This part hangs a pulley block outdoors from rings and slings up to 30 mm thick, carrying 39.2 kN along its shank, twice that in proof and four times before it breaks; 4,000 a year. From the yoke's flat top, the shank turns in a 24.5 mm bore 14.5 mm deep, takes an M20 x 1.5 nut from 14.5 to 34.5 mm down, with a 6 mm cross pin at 27.5 mm and 50° from the hook's plane, and ends 6 mm beyond the nut. A latch, 21.6 mm wide inside, swings on a 4 mm rivet 19 mm from the shank's axis and 13.7 mm up; its end rests on the hook 33.5 mm out and 71.7 mm up, and its spring has coils 7.4 mm apart and a bridge bearing 7 mm from the rivet on a face climbing 35° toward the shank.

Bending in the bowl governs. The deepest section is 45 mm, 29 mm thick inside where the tension is greatest and 14 mm at the back. With a 47 mm lever it sees about 360 MPa at 39.2 kN, before the curvature adds to it.

That calls for 42CrMo4, quenched and tempered. Drop forging suits the changing section; the dies part in the hook's plane, and the wedge-shaped sections release from them.

The shank is turned: 24 mm in the yoke's bore, then M20 x 1.5. The relief between them is 5 mm wide with rounded corners and 17.6 mm across, so the neck carries 39,240 / 243 = 161 MPa. A 39 mm collar covers the bore and stands 1.2 mm above the yoke, so the hook turns freely.

The latch's lug is 7 mm thick to fit between the spring's coils, with a 4.2 mm hole for the rivet. Its back face slopes to carry the spring's bridge.

The model, in CadQuery:

```python
"""Hook. Z = 0 is the collar's underside, 1.2 mm above the yoke's flat top; the shank points down."""

from math import acos, cos, degrees, radians, sin
import cadquery as cq

DRAFT = 5
THREAD_D = 20
FINE_CHAMFER = 1.2
RELIEF_D = 17.6
YOKE_TOP = 61
YOKE_SEAT = 46.5
HOOK_PLAY = 1.2
COLLAR_D, COLLAR_H, COLLAR_CONE = 39, 2.5, 4
HOOK_NUT_H = 20
SHANK_D = 24
HOOK_RELIEF_W, HOOK_RELIEF_R = 5, 2
NUT_TOP = HOOK_PLAY + YOKE_TOP - YOKE_SEAT
SHANK_END = 6  # how far the shank stands out of the nut
SHANK_L, JOURNAL_L = NUT_TOP + HOOK_NUT_H + SHANK_END, NUT_TOP - HOOK_RELIEF_W
CROSS_PIN_D = 6
CROSS_PIN_AT = 13
CROSS_PIN_ANGLE = -50
LATCH_STOP = (33.5, 70.5)
HOOK_SECTIONS = [  # inner point (x, z), outer point (x, z), thickness at the inside, thickness at the back
    ((17.5, COLLAR_H), (-17.5, COLLAR_H), 33, 32),
    ((15, 8), (-15.5, 7.5), 27, 25),
    ((14, 14), (-16.5, 12), 25, 21),
    ((12.5, 22), (-22, 16), 25, 17),
    ((5, 31.5), (-34, 20.5), 26, 15),
    ((-7, 43.5), (-49, 30), 27.5, 14),
    ((-20, 57), (-64, 48), 29, 14),
    ((-27, 75), (-72, 76), 29, 14),
    ((-23.5, 88.5), (-62, 111), 29, 14),
    ((-13.5, 98.5), (-34.5, 134.5), 29, 14),
    ((0, 102), (0, 141.5), 29, 14),
    ((13.5, 98.5), (32.5, 130), 28, 14),
    ((23.5, 88.5), (51.5, 105.5), 26, 13),
    (LATCH_STOP, (57, 79), 21, 12),
    ((43, 55.5), (57.5, 62), 15, 11),
    ((51.5, 46), (61.5, 53.5), 12, 11),
]
PIVOT = (19, 12.5)
EYE_R, EYE_T, EYE_FOOT, EYE_SLOPE, EYE_BACK, EYE_FILLET = 7, 7, -50, 145, 26, 1.5  # the lug that carries the latch
RIVET_HOLE = 4.2


def polar(start, distance, angle):
    """The point at a distance and an angle in degrees from another."""
    return (start[0] + distance * cos(radians(angle)), start[1] + distance * sin(radians(angle)))


def groove(z, width, root_d, radius):
    """The ring that a round-nosed tool cuts out of a shaft."""
    depth = 10
    profile = (
        cq.Sketch()
        .push([(root_d / 2 + depth / 2, z)])
        .rect(depth, width)
        .reset()
        .vertices()
        .fillet(radius)
    )
    return cq.Workplane("XZ").placeSketch(profile).revolve(360, (0, 0, 0), (0, 1, 0))


def hook_section(inner, outer, thick, back, half=False):
    """A wedge between two round edges, standing square to the hook's plane."""
    a, b = cq.Vector(inner[0], 0, inner[1]), cq.Vector(outer[0], 0, outer[1])
    length = (b - a).Length
    first, second = (thick / 2, 0), (length - back / 2, 0)
    flank = degrees(acos((thick - back) / 2 / (second[0] - first[0])))
    section = cq.Workplane(cq.Plane(a, b - a, cq.Vector(0, 1, 0).cross(b - a)))
    if half:
        return (
            section.moveTo(0, 0)
            .threePointArc(polar(first, thick / 2, (180 + flank) / 2), polar(first, thick / 2, flank))
            .lineTo(*polar(second, back / 2, flank))
            .threePointArc(polar(second, back / 2, flank / 2), (length, 0))
            .close()
        )
    return (
        section.moveTo(*polar(first, thick / 2, flank))
        .threePointArc((0, 0), polar(first, thick / 2, -flank))
        .lineTo(*polar(second, back / 2, -flank))
        .threePointArc((length, 0), polar(second, back / 2, flank))
        .close()
    )


def latch_lug():
    eye_start, eye_end = polar(PIVOT, EYE_R, EYE_FOOT), polar(PIVOT, EYE_R, EYE_SLOPE - 90)
    eye_middle = polar(PIVOT, EYE_R, (EYE_FOOT + EYE_SLOPE - 90) / 2)
    back, foot = polar(eye_end, EYE_BACK, EYE_SLOPE), polar(eye_start, EYE_R, EYE_FOOT - 90)
    return (
        cq.Workplane("XZ")
        .moveTo(*eye_start)
        .threePointArc(eye_middle, eye_end)
        .lineTo(*back)
        .lineTo(back[0], foot[1])
        .lineTo(*foot)
        .close()
        .extrude(EYE_T / 2, taper=DRAFT)
        .faces("<Y")
        .edges()
        .fillet(EYE_FILLET)
        .mirror("XZ", union=True)
    )


def hook_body():
    """All that stays as forged, above the collar's underside. The dies part in the hook's plane."""
    sections = [hook_section(*row).val() for row in HOOK_SECTIONS]
    tip = hook_section(*HOOK_SECTIONS[-1], half=True).revolve(180, (0, 0, 0), (1, 0, 0))
    collar = (
        cq.Workplane("XZ")
        .polyline([
            (0, 0),
            (COLLAR_D / 2, 0),
            (COLLAR_D / 2, COLLAR_H),
            (SHANK_D / 2, COLLAR_H + COLLAR_CONE),
            (0, COLLAR_H + COLLAR_CONE),
        ])
        .close()
        .revolve(360, (0, 0, 0), (0, 1, 0))
    )
    return cq.Workplane(obj=cq.Solid.makeLoft(sections)).union(tip).union(collar).union(latch_lug())


cross_pin_hole = (
    cq.Workplane("YZ")
    .circle(CROSS_PIN_D / 2)
    .extrude(THREAD_D, both=True)
    .rotate((0, 0, 0), (0, 0, 1), CROSS_PIN_ANGLE)
    .translate((0, 0, -NUT_TOP - CROSS_PIN_AT))
)
rivet_hole = cq.Workplane("XZ").center(*PIVOT).circle(RIVET_HOLE / 2).extrude(EYE_T, both=True)

hook = (
    cq.Workplane("XY")
    .circle(THREAD_D / 2)
    .extrude(-SHANK_L)
    .faces("<Z")
    .edges()
    .chamfer(FINE_CHAMFER)
    .union(cq.Workplane("XY").circle(SHANK_D / 2).extrude(-JOURNAL_L))
    .cut(groove(-JOURNAL_L - HOOK_RELIEF_W / 2, HOOK_RELIEF_W, RELIEF_D, HOOK_RELIEF_R))
    .cut(cross_pin_hole)
    .union(hook_body())
    .cut(rivet_hole)
)

result = hook
```
